This piston pushes a finished ring off a gripper, 10 mm up, in a honed 50 mm bore. Take z = 0 at the rubber pad on which it rests. The pad lies in a 40 mm recess in the cover, whose rim is at z 3. Air enters from the side at z 4.5, and the full bore begins at z 8.6. A wall closes it at z 30.

- Rod: 12 mm, lower end at z 6, tapped M6.
- Bumper: rubber, 24 mm across and 4 thick, tight on the rod; it must end the stroke against the wall.
- Spring: 34 outside, 27.5 long at rest, upper end on the wall.

Thrust is 1,570 N at 8 bar, and the bumper passes on blows of about 5 kN. No air may leak up past the rod. Switches outside the bore sense a magnet. 300 a year, five million cycles.

I turn the piston from 7075-T6 and anodise it. The spring decides the shape: 27.5 mm below the wall puts its foot at z 2.5, lower than the bore begins. So a 39 mm foot reaches down into the cover's recess, and the spring's pocket runs into it with a 2.5 mm floor. Air spreads round the foot and under the rim.

The rim stands at z 7 to 19, with grooves for the O-ring and for a guide band over the magnet.

The 24 mm hub ends at z 16. With the bumper on top it meets the wall after 10 mm, while the rim is still 1 mm away. The blow therefore goes through rubber.

The rod sits 10 mm deep in the hub. An O-ring groove in this socket stops air that comes up through the screw hole. The M6 screw's head is countersunk, so it stays clear of the cover.

CAD program (build123d, mm):

```python
"""Ejector piston; z = 0 is the rim's underside, 7 above the pad. WALL_Z, COVER_Z and EJECT_Z count from the gripper's base, 8 below the pad."""

from build123d import *

EJECT_STROKE = 10
CHAMFER = 0.5
SPREAD_BORE, EJECT_BORE = 60, 50  # honed, H8
WALL_Z = 38
CENTRE_HOLE = 6.6
PISTON_GROOVE_W = 3.8
PISTON_GROOVE_DEPTH = 2.6
SEAL_GROOVE_W = 2.6
ROD_SEAL_DEPTH = 1.7
BAND_W = 4
BAND_T = 1.5
BAND_PLAY = 0.1
GROOVE_PLAY = 0.2
MAGNET_W, MAGNET_T = 2.5, {SPREAD_BORE: 2.5, EJECT_BORE: 4}  # 4 mT or more at the switches outside the bore
BUMPER_D, BUMPER_T, BUMPER_GAP = 24, 4, 1  # ends the ejector's stroke; the piston's rim is then still so far off the wall
PAD_T = 2
PAD_SUNK = 1
PAD_PROUD = PAD_T - PAD_SUNK
PISTON_H, PISTON_PLAY = 12, 0.4
PISTON_SEAL_Z, PISTON_BAND_Z = {SPREAD_BORE: 8.8, EJECT_BORE: 3.2}, {SPREAD_BORE: 3.5, EJECT_BORE: 8.5}
ROD_D = 12
COVER_Z = 4
COVER_RECESS_D, COVER_FLOOR = 40, 3
EJECT_Z = WALL_Z - BUMPER_GAP - EJECT_STROKE - PISTON_H
EJECT_FOOT_D, EJECT_FOOT = COVER_RECESS_D - 1, EJECT_Z - (COVER_Z + COVER_FLOOR + PAD_PROUD)
EJECT_HUB_D, EJECT_HUB_H, EJECT_SOCKET = BUMPER_D, PISTON_H + BUMPER_GAP - BUMPER_T, 10
EJECT_POCKET_D, EJECT_FLOOR, EJECT_SEAL_Z, EJECT_SINK_D = 35, -4.5, 5, 14.6


def section(points):
    """Half section for a revolve about Z, from (radius, z) corners."""
    with BuildSketch(Plane.XZ) as half:
        with BuildLine():
            Polyline(*points, close=True)
        make_face()
    return half.sketch


def ring(outer, inner, width, z):
    """Section of a groove or plain ring whose middle is at z."""
    return section([(inner / 2, z - width / 2), (outer / 2, z - width / 2), (outer / 2, z + width / 2), (inner / 2, z + width / 2)])


ROD_SEAL_D = ROD_D + 2 * ROD_SEAL_DEPTH


def piston_rim(bore):
    r = (bore - PISTON_PLAY) / 2
    return [(r - CHAMFER, 0), (r, CHAMFER), (r, PISTON_H - CHAMFER), (r - CHAMFER, PISTON_H)]


def piston_grooves(bore):
    """Root diameter, width and middle of the grooves for seal, guide band and magnet."""
    return [(bore - 2 * PISTON_GROOVE_DEPTH, PISTON_GROOVE_W, PISTON_SEAL_Z[bore]), (bore - 2 * BAND_T - BAND_PLAY, BAND_W + GROOVE_PLAY, PISTON_BAND_Z[bore]),
            (bore - 2 * (BAND_T + MAGNET_T[bore]) - GROOVE_PLAY, MAGNET_W + GROOVE_PLAY, PISTON_BAND_Z[bore])]


EJECT_OUTSIDE = [(EJECT_FOOT_D / 2 - CHAMFER, -EJECT_FOOT), (EJECT_FOOT_D / 2, CHAMFER - EJECT_FOOT), (EJECT_FOOT_D / 2, 0), *piston_rim(EJECT_BORE)]
EJECT_SINK = [(EJECT_SINK_D / 2, -EJECT_FOOT), (CENTRE_HOLE / 2, (EJECT_SINK_D - CENTRE_HOLE) / 2 - EJECT_FOOT)]
EJECT_INSIDE = [(CENTRE_HOLE / 2, EJECT_HUB_H - EJECT_SOCKET), (ROD_D / 2, EJECT_HUB_H - EJECT_SOCKET), (ROD_D / 2, EJECT_HUB_H - CHAMFER), (ROD_D / 2 + CHAMFER, EJECT_HUB_H)]
EJECT_MOUTH = [(EJECT_POCKET_D / 2, EJECT_HUB_H), (EJECT_POCKET_D / 2, PISTON_H - CHAMFER), (EJECT_POCKET_D / 2 + CHAMFER, PISTON_H)]

with BuildPart() as piston:
    revolve(section(EJECT_OUTSIDE + (EJECT_SINK + EJECT_INSIDE + EJECT_MOUTH)[::-1]), Axis.Z)
    for groove in piston_grooves(EJECT_BORE):
        revolve(ring(EJECT_BORE, *groove), Axis.Z, mode=Mode.SUBTRACT)
    revolve(ring(ROD_SEAL_D, CENTRE_HOLE, SEAL_GROOVE_W, EJECT_SEAL_Z), Axis.Z, mode=Mode.SUBTRACT)
    with BuildSketch(Plane.XY.offset(EJECT_FLOOR)):
        Circle(EJECT_POCKET_D / 2)
        Circle(EJECT_HUB_D / 2, mode=Mode.SUBTRACT)
    extrude(amount=EJECT_HUB_H - EJECT_FLOOR, mode=Mode.SUBTRACT)

result = piston.part
```
